In our hand-pumped jack a swinging yoke drives two pump plungers side by side, and a roller between yoke and plungers keeps them from scuffing. That roller is yours.

It turns on a 13.94 mm steel pin, 32 mm from the yoke's pivot, between two lugs whose inner faces are 88 mm apart. Measured from the middle of that gap, the plungers' axes are at 19 mm on either side. Their flat, hardened heads are 31 mm across on one side and 41 mm on the other. The small one pushes back with 11.2 kN at the rated load, the other with 1.5 kN. The yoke swings 60 degrees each stroke, so the roller rolls a few millimetres to and fro on the heads.

A 25 mm shaft runs past, parallel to the plungers, and its axis comes within 27.7 mm of the roller's. There is a little grease and some grit. 3,000 a year.

Line contact decides the material. 11.2 kN on about 30 mm of a 24 mm roller gives roughly 1,060 MPa at the surface, so it needs a hard skin: 16MnCr5, turned, case-hardened and ground.

The passing shaft allows a radius of 15.2 mm. I take 12, which clears it by 3 mm and leaves a 5 mm wall round the 14 mm bore.

One roller serves both plungers. At 87.4 mm it fills the gap between the lugs with 0.3 mm to spare at each end, so it needs no spacers and covers both heads, which reach out to 39.5 mm. The long bore also keeps the pin's bearing pressure low: 12.7 kN over 14 × 87.4 mm is about 10 MPa on average. The outer edges have 0.5 mm chamfers.

The model, in CadQuery:

```python
"""Roller."""

import cadquery as cq

ROLLER_D = 24
ROLLER_L = 87.4
ROLLER_PIN_D = 14

result = (
    cq.Workplane("XY", origin=(0, 0, -ROLLER_L / 2))
    .circle(ROLLER_D / 2)
    .extrude(ROLLER_L)
    .faces("<Z or >Z")
    .edges()
    .chamfer(0.5)
    .cut(
        cq.Workplane("XY", origin=(0, 0, -ROLLER_L / 2))
        .circle(ROLLER_PIN_D / 2)
        .extrude(ROLLER_L)
    )
)
```
